Carries touchscreen and code scanner on top of a kiosk's ordering column. Datum: the column's top, its back plane and its centre line.

- Two fixed side cheeks, 372 mm apart. Their outline: back upright, 325 mm high; top 38 mm deep; foot 107 mm deep; front leaning back 12°.
- M4 threads on lugs at 175 mm either side of centre: two under the top, 17 mm ahead of the back plane; two above the foot, 77 mm ahead. The column's front is at 57 mm.
- Touchscreen: frame 348 × 215 mm, body 318 × 188 mm, M3 threads from behind at ±167 and ±87.5 mm. Its centre is 209 mm up the slope.
- Scanner: frame 68 × 54 mm, body 46 × 42 mm, threads at ±29 mm, centre 54 mm up.
- Cables rise inside the column, close to the back plane.
- The kiosk's fixed front glazing stands 2 mm behind the back plane and covers the cheeks' whole open back.
- Pressed and leaned on all day; screens must be exchangeable on site.
- 100 a year.

To exchange a screen quickly, I let the whole front come off with both units in it. The housing is one strip of 2 mm steel, laser-cut, folded twice and powder-coated: top, leaning face and foot. The cheeks close its sides, so it needs no corners or welds.

It is 371 mm wide, which leaves 0.5 mm to each cheek for the coat and for lifting it out. Four M4 screws hold it, two from above and two from below. The lower pair is 20 mm ahead of the column's front, so a driver reaches them from underneath and customers don't see them.

The windows are 1 mm larger than the bodies, and the units' frames cover the cut edges. Their screws go in from behind, out of customers' reach. The foot stops 25 mm short of the back plane, and the cables rise through that gap.

CAD program (CadQuery, mm):

```python
"""Screen housing, in the kiosk's coordinates: the column's centre line is at x = 235, its back plane at y = -728 and its top at z = 1022; -y points to the customer."""

import math
import cadquery as cq

CLEAR = {3: 3.4, 4: 4.5, 5: 5.5, 6: 6.6, 8: 9}  # clearance holes for metric screws, by thread size
SHEET = 2
COLUMN_X = 235
COLUMN_W = 376
COLUMN_Z = (135, 1022)
COLUMN_BACK = -728
HEAD_TOP, HEAD_Y, HEAD_LEAN = 1347, -835, 12
HEAD_GAP, HEAD_LUG, HEAD_SCREW_Y = 0.5, 22, (-745, -805)  # the screen housing comes off after two screws above and two below
SCREEN = (348, 215)
SCREEN_BODY = (318, 188)
SCREEN_UP = 209
SCANNER = (68, 54)
SCANNER_BODY = (46, 42)
SCANNER_UP = 54

LEAN = math.radians(HEAD_LEAN)
SCREEN_FACE = cq.Plane(
    origin=(COLUMN_X, HEAD_Y, COLUMN_Z[1]),
    xDir=(1, 0, 0),
    normal=(0, -math.cos(LEAN), math.sin(LEAN)),
)
# spacing and count of the screws, across and up
SCREEN_SCREWS = (SCREEN[0] - 14, SCREEN[1] - 40, 2, 2)
SCANNER_SCREWS = (SCANNER[0] - 10, 1, 2, 1)


def front(z, depth=0):
    """The y of the leaning front at height z, at a depth below its outer face."""
    return HEAD_Y + (z - COLUMN_Z[1]) * math.tan(LEAN) + depth / math.cos(LEAN)


def head_outline(back):
    """The section (y, z) of the folded sheet, with sharp bends."""
    bottom, top = COLUMN_Z[1], HEAD_TOP
    return [
        (COLUMN_BACK, top),
        (front(top), top),
        (front(bottom), bottom),
        (back, bottom),
        (back, bottom + SHEET),
        (front(bottom + SHEET, SHEET), bottom + SHEET),
        (front(top - SHEET, SHEET), top - SHEET),
        (COLUMN_BACK, top - SHEET),
    ]


points = head_outline(COLUMN_BACK - 25)
section = cq.Sketch().polygon(points + points[:1])
# bends: two corners outside, two inside
for corner, radius in ((1, 2 * SHEET), (2, 2 * SHEET), (5, SHEET), (6, SHEET)):
    section = (
        section.reset()
        .vertices(cq.selectors.NearestToPointSelector((*points[corner], 0)))
        .fillet(radius)
    )

housing = (
    cq.Workplane("YZ", origin=(COLUMN_X - COLUMN_W / 2 + SHEET + HEAD_GAP, 0, 0))
    .placeSketch(section.reset())
    .extrude(COLUMN_W - 2 * (SHEET + HEAD_GAP))
)

for y, z in zip(HEAD_SCREW_Y, (HEAD_TOP, COLUMN_Z[1] + SHEET)):
    housing = housing.cut(
        cq.Workplane("XY", origin=(COLUMN_X, y, z))
        .rarray(COLUMN_W - 2 * SHEET - HEAD_LUG, 1, 2, 1)
        .circle(CLEAR[4] / 2)
        .extrude(-SHEET)
    )

for (w, h), up, screws in ((SCREEN_BODY, SCREEN_UP, SCREEN_SCREWS), (SCANNER_BODY, SCANNER_UP, SCANNER_SCREWS)):
    window = cq.Sketch().push([(0, up)]).rect(w + 1, h + 1).reset().vertices().fillet(2).reset()
    housing = housing.cut(cq.Workplane(SCREEN_FACE).placeSketch(window).extrude(-SHEET))
    housing = housing.cut(
        cq.Workplane(SCREEN_FACE)
        .center(0, up)
        .rarray(*screws)
        .circle(CLEAR[3] / 2)
        .extrude(-SHEET)
    )

result = housing
```
